The carrier holds a mower's blade motor and slides 30 mm up and down to set the cutting height.

Datum: disc axis, blade plane; Z up.
- Motor: 50 × 63 mm, face at Z 31.5, pilot 18 × 2, four M4 on a 32 mm circle at 45°, O-ring 42 × 2 under its face.
- Rods, 8 mm: (56, −34) and (−56, 34). End stops meet the guides at Z 72 and 107.5.
- Lift nut at (68, 0): barrel 14, flange underside Z 86, two 2.9 mm screws at Y ±11. Its screw drives it both up and down.
- Guard: seats at Z 21.5, radius 21, on the axes, 2.9 mm screws reaching 6 deep.
- Bellows lip: inner radius 25.5, held under a face at Z 29. Its 64 mm neck surrounds the motor.
- Room above the neck: 181 × 119 mm.
- Blade hub, on the motor's shaft: 17 mm across, top at Z 23.5.

The unit weighs 8 N and mustn't jam. Wet grass below, dry above. 20,000 a year.

Jamming settles the guides. The nut lifts 68 mm from the weight, so a guide 35.5 mm long takes side forces of 68 / 35.5 = 1.9 times the weight. Dry glass-filled PA6 on steel has a friction of about 0.3. At both ends that makes a drag of 1.1 times the weight, so the unit won't sink by itself and the screw must push it down. It still doesn't jam: the nut is 36 mm from the near rod, so friction takes 2 × 0.3 × 36 / 35.5 = 0.61 of the screw's push, and the rest moves the unit. The near bore is 8.2 mm and guides. The far one is 8.5 mm and only stops rotation, so the two rods don't fight.

The motor stands in a cup 60 mm across at the top, which passes the bellows' neck. A cone in its floor leads the motor onto its pilot. The O-ring groove is 1.5 mm deep and squeezes the 2 mm cord by a quarter. It doesn't seal the shaft: the collar round that ends 0.7 mm above the blade hub and touches nothing, so water can reach the motor's lower bearing, and would pass through an open or metal-shielded one to the dry side. Whoever orders the motor is therefore asked to specify a rubber-sealed (2RS) bearing at that end. Its lips rub on the inner ring and stop splashes, though not a hose's jet, and the carrier needs no seal of its own there.

Guard pilots are 7 mm deep, so 1.5 mm stays closed under that groove. Two ribs 7 mm high stiffen the 2.5 mm plate between cup and nut.

Glass-filled PA6 is stiff enough for these walls. It is injection moulded, with the guide bores cored small and drilled true, since draft would spoil them.

The part in FreeCAD (millimetres):

```python
"""Carrier."""

import math
import FreeCAD as App
import Part
from FreeCAD import Vector

WALL = 2.5
DRAFT = 1
LEAD_IN = 0.5
BLEND = WALL / 2
SIDES = (1, -1)
BOSS_D = 6.5
PILOT_D = 2.3
GUARD_Z = 25
GUARD_SEAT_Z = 21.5
GUARD_SCREW_R = 21
GUARD_PILOT_L = 7
LIP_R = 25.5
LIP_GAP = 1.5
CUP_Z, CUP_FLOOR, CUP_D, PLATE_Z = GUARD_Z + WALL + LIP_GAP, 2.5, 60, 83.5
CUTTER_D = 50
CUTTER_PCD = 32
CUTTER_PILOT = 18
MOTOR_RING = 42  # bore of the O-ring under the motor's face
RODS = [(56, -34), (-56, 34)]
ROD_D = 8
BUSH_BORES = (8.2, 8.5)
BUSH = (72, 107.5)
CARRIER = [(66, -46, 9), (83, -14, 10), (83, 14, 10), (20, 38, 25), (-66, 46, 9), (-66, 22, 8), (-26, -38, 25)]
SCREW_X = 68
NUT_SCREW_Y = 11


def outline(corners, z=0, grow=0):
    """Lines and corner arcs through (x, y, radius), offset outward by grow."""
    arcs = []
    for before, corner, after in zip([corners[-1], *corners], corners, [*corners[1:], corners[0]]):
        at = Vector(*corner[:2], z)
        u = (at - Vector(*before[:2], z)).normalize()
        v = (Vector(*after[:2], z) - at).normalize()
        turn = math.atan2(u.cross(v).z, u.dot(v))
        out = Vector(u.y + v.y, -u.x - v.x, 0).normalize()
        at = at + out * (grow / math.cos(turn / 2))
        radius = max(corner[2] + (grow if turn > 0 else -grow), 0.3)
        leg = radius * abs(math.tan(turn / 2))
        arcs.append((at - u * leg, at - out * math.copysign(radius / math.cos(turn / 2) - radius, turn), at + v * leg))
    edges = []
    for arc, following in zip(arcs, [*arcs[1:], arcs[0]]):
        edges.append(Part.Arc(*arc).toShape())
        edges.append(Part.LineSegment(arc[2], following[0]).toShape())
    return Part.Wire(edges)


def slope(degrees):
    return math.tan(math.radians(degrees))


def prism(corners, z0, z1, grow=0, draft=DRAFT):
    """An outline drawn from z0 to z1; it narrows on the way by its draft."""
    return Part.makeLoft([outline(corners, z0, grow), outline(corners, z1, grow - abs(z1 - z0) * slope(draft))], True, True)


def peg(d, z0, z1, x=0, y=0, draft=DRAFT):
    """A boss or core pin, d across at z0; it narrows toward z1 by its draft."""
    height, base = abs(z1 - z0), Vector(x, y, min(z0, z1))
    if not draft:
        return Part.makeCylinder(d / 2, height, base)
    root, tip = d / 2, d / 2 - height * slope(draft)
    if z1 < z0:
        root, tip = tip, root
    return Part.makeCone(root, tip, height, base)


def rib(width, length, z0, z1, x=0, y=0, draft=DRAFT):
    """A rib or pad with square corners, width by length at its root z0."""
    less = 2 * abs(z1 - z0) * slope(draft)
    wires = []
    for z, k in ((z0, 0), (z1, less)):
        points = [Vector(x + i * (width - k) / 2, y + j * (length - k) / 2, z) for i, j in ((1, -1), (1, 1), (-1, 1), (-1, -1))]
        wires.append(Part.makePolygon([*points, points[0]]))
    return Part.makeLoft(wires, True, True)


def seat(d, mouth, floor, x=0, y=0):
    """A straight bore from its mouth to its floor, with a lead-in."""
    inward = math.copysign(LEAD_IN, floor - mouth)
    return peg(d, mouth, floor, x, y, 0).fuse(peg(d + 2 * LEAD_IN, mouth, mouth + inward, x, y, 45))


def polar(radius, count, start=0):
    return [(radius * math.cos(math.radians(start + 360 * k / count)), radius * math.sin(math.radians(start + 360 * k / count))) for k in range(count)]


def ring(outer, inner, z0, z1, draft=DRAFT):
    """A tube that stands on z0 and thins toward z1."""
    return peg(outer, z0, z1, draft=draft).cut(peg(inner, z0, z1, draft=-draft))


top, face, under = PLATE_Z + WALL, CUP_Z + CUP_FLOOR, GUARD_Z + WALL

carrier = prism(CARRIER, PLATE_Z, top)
carrier = carrier.multiFuse([
    peg(CUP_D, PLATE_Z, CUP_Z, draft=0.75),
    # seat for the bellows' lip, and a collar round the shaft that ends 0.7 above the blade hub; sealing the shaft needs a 2RS bearing in the motor
    peg(2 * LIP_R - 0.2, CUP_Z, under),
    peg(CUTTER_PILOT + 4, CUP_Z, GUARD_Z - 0.8),
    *(peg(BOSS_D, GUARD_SEAT_Z, under, x, y, -DRAFT) for x, y in polar(GUARD_SCREW_R, 4)),
    *(peg(ROD_D + 5.4, PLATE_Z, z, x, y) for x, y in RODS for z in BUSH),
]).removeSplitter()

# the full circles in which the cup and the rod bosses meet the plate
roots = [e for e in carrier.Edges
         if len(e.Vertexes) == 1 and any(abs(e.CenterOfMass.z - z) < 0.01 for z in (PLATE_Z, top))]
carrier = carrier.makeFillet(BLEND, roots)

carrier = carrier.multiFuse([
    *(peg(BOSS_D, PLATE_Z, PLATE_Z - 7, SCREW_X, side * NUT_SCREW_Y) for side in SIDES),
    *(rib(44, 1.8, top, top + 7, 52, side * 19.5) for side in SIDES),
]).removeSplitter()

# the cone leads the motor onto its pilot
carrier = carrier.cut(peg(CUP_D - 2 * WALL, top, face + 3, draft=0.75))
carrier = carrier.cut(peg(CUTTER_D + 3.25, face + 3, face, draft=25))
carrier = carrier.cut(ring(MOTOR_RING + 5.2, MOTOR_RING, face, face - 1.5))  # groove for the O-ring under its face

holes = [peg(PILOT_D, GUARD_SEAT_Z, GUARD_SEAT_Z + GUARD_PILOT_L, x, y, 0) for x, y in polar(GUARD_SCREW_R, 4)]
holes += [seat(CUTTER_PILOT + 0.1, face, 20), seat(14.3, top, PLATE_Z, SCREW_X)]
holes += [seat(d, *BUSH, x, y) for d, (x, y) in zip(BUSH_BORES, RODS)]
holes += [peg(PILOT_D, top, PLATE_Z - 7, SCREW_X, side * NUT_SCREW_Y, 0) for side in SIDES]
holes += [peg(4.5, GUARD_Z, face, x, y, 0) for x, y in polar(CUTTER_PCD / 2, 4, 45)]
for hole in holes:
    carrier = carrier.cut(hole)

result = carrier.removeSplitter()
Part.show(result)
```
